An M6 bolt, tightened to about 7 kN, holds a wiper drive to the car's body through a rubber grommet. This part lines the grommet and carries the bolt's clamp load past the rubber. Taking the grommet's middle as datum, its lower face is at −7.5 mm and its upper rim at +7.5 mm; round the 9.4 mm bore the upper face is recessed to +6.3 mm. A flat body panel lies on top, and the bolt's head bears from below. The rubber should be squeezed by about 0.5 mm and no more, however hard the bolt is turned. Salt water reaches the joint. Each drive has three mounts, which makes 600,000 a year.

The clamp load needs a solid steel path, and the grommet needs something wide to rest on, so the part is a tube with a flange. I cold head it from C10C wire, pierce the bore and zinc plate it; that wastes far less steel than turning a 21 mm flange from bar.

The bore is 7 mm, which leaves the M6 bolt 0.5 mm all round for errors in the mounts' positions. With 10 mm outside, the wall's section is 40 mm², and 7 kN gives 175 MPa. The outside is also 0.6 mm larger than the grommet's bore, so the rubber holds the part before bolting.

The flange, 21 mm wide and 1.75 mm thick, bears on the grommet's lower face. The plain end stops at +7 mm, 0.5 mm below the upper rim. The panel squeezes the rubber by that much and then meets steel.

The part in CadQuery (millimetres):

```python
"""Sleeve."""

import cadquery as cq

grommet_h = 15
sleeve_d, sleeve_bore, sleeve_z = 10, 7, (-9.25, 7)
sleeve_flange_d = 21
sleeve_outline = [(sleeve_bore / 2, sleeve_z[0]), (sleeve_flange_d / 2, sleeve_z[0]), (sleeve_flange_d / 2, -grommet_h / 2),
                  (sleeve_d / 2, -grommet_h / 2), (sleeve_d / 2, sleeve_z[1]), (sleeve_bore / 2, sleeve_z[1])]

result = cq.Workplane("XZ").polyline(sleeve_outline).close().revolve(360, (0, 0, 0), (0, 1, 0))
```
